Lower half of the case for a quadcopter's flight controller; 5,000 a year.

Datum: underside centre, x across, y along.
- It sits on a foam pad, 30 × 56 mm, that must find a flat face.
- Circuit board: 40.8 × 66.8 × 1.2 mm, top face at z = 4.3, with up to 2 mm of solder tails below.
- The lid meets the tray at z = 4.3; its outline there is 44.5 × 70.5 mm with 4 mm corners.
- Four tapping screws, 2.2 × 6.5 mm with 4.2 mm heads 1.8 mm high, go up through tray and board into the lid, on 34.6 × 60.6 mm. They need 4.4 mm in the lid.
- A USB plug body, up to 11 mm wide, enters on the +x side at y = −5.6 and reaches up to 2 mm below the seam.
- A cable tie presses the case down.

The tray is a shallow open box with no undercuts, so it is moulded in ABS by a plain two-part tool. The side walls lean 1.5° to leave it.

Walls are 1.4 mm and the floor 1.1 mm. The inside has two levels. The upper recess is 1.2 mm deep and takes the board flush with the seam. Below it, corner posts carry the board at z = 3.1, and the space between them is 2 mm deep for the solder tails.

The screws set the posts' shape. Wells 4.7 mm wide and 2.2 mm deep hide the 1.8 mm heads, so the underside stays flat on the foam. Only 0.9 mm of plastic remains between head and board; with the 1.2 mm board that uses 2.1 mm of the screw and leaves the 4.4 mm needed in the lid. The through holes are 2.4 mm.

The USB notch is 11.8 mm wide and drops 2.2 mm from the seam, with sides leaning 3°.

The model, in CadQuery:

```python
"""Controller tray."""

import cadquery as cq

FC_W = 44.5
FC_L = 70.5
FC_R = 4
FC_WALL = 1.4
FC_SKIN = 1.1
FC_DRAFT = 1.5
FC_BOARD_T = 1.2
FC_BOARD_Z = 3.1
FC_SPLIT = FC_BOARD_Z + FC_BOARD_T
FC_SCREWS = (34.6, 60.6)
FC_POST = 6
MOUTH_DRAFT = 3
USB_Y, USB_MOUTH, USB_SILL = -5.6, (11.8, 4.9), 2.2  # lets the body of a micro-B plug in, above and below the seam
TAP_CLEAR = 2.4
TAP_WELL = 4.7
TAP_FLOOR = 0.9


def drafted(sketch, depth, angle):
    """The sketch extruded down from the seam, with sides that lean in by the draft angle."""
    return cq.Workplane("XY", origin=(0, 0, FC_SPLIT)).placeSketch(sketch).extrude(-depth, taper=angle)


def fc_rim():
    return cq.Sketch().rect(FC_W, FC_L).vertices().fillet(FC_R).reset()


def fc_room():
    """The inside of the case at its seam."""
    return cq.Sketch().rect(FC_W - 2 * FC_WALL, FC_L - 2 * FC_WALL).vertices().fillet(FC_R - FC_WALL).reset()


def fc_posts(posts):
    """Four corner posts of that width."""
    return (
        cq.Sketch()
        .rarray(FC_SCREWS[0] + 10 - posts, FC_SCREWS[1] + 10 - posts, 2, 2)
        .rect(10, 10)
        .reset()
        .vertices()
        .fillet(posts / 2)
        .reset()
    )


def usb_mouth():
    return cq.Sketch().push([(FC_W / 2, USB_Y)]).rect(3 * FC_WALL, USB_MOUTH[0]).reset()


def tray_outside():
    body = drafted(fc_rim(), FC_SPLIT, FC_DRAFT).faces("<Z").edges().fillet(0.8)
    well = cq.Solid.makeCone(TAP_WELL / 2 + 0.05, TAP_WELL / 2, FC_BOARD_Z - TAP_FLOOR)
    wells = cq.Workplane("XY").rarray(*FC_SCREWS, 2, 2).eachpoint(lambda loc: well.moved(loc), True)
    return body.cut(wells)


# the posts widen towards the floor, so their draft is negative
room_depth = FC_SPLIT - FC_SKIN
room = drafted(fc_room(), room_depth, FC_DRAFT).cut(drafted(fc_posts(FC_POST + 1), room_depth, -FC_DRAFT))
screws = cq.Workplane("XY").rarray(*FC_SCREWS, 2, 2).circle(TAP_CLEAR / 2).extrude(FC_SPLIT)

tray = (
    tray_outside()
    .cut(drafted(fc_room(), FC_BOARD_T, FC_DRAFT))
    .cut(room)
    .cut(drafted(usb_mouth(), USB_SILL, MOUTH_DRAFT))
    .cut(screws)
)

result = tray
```
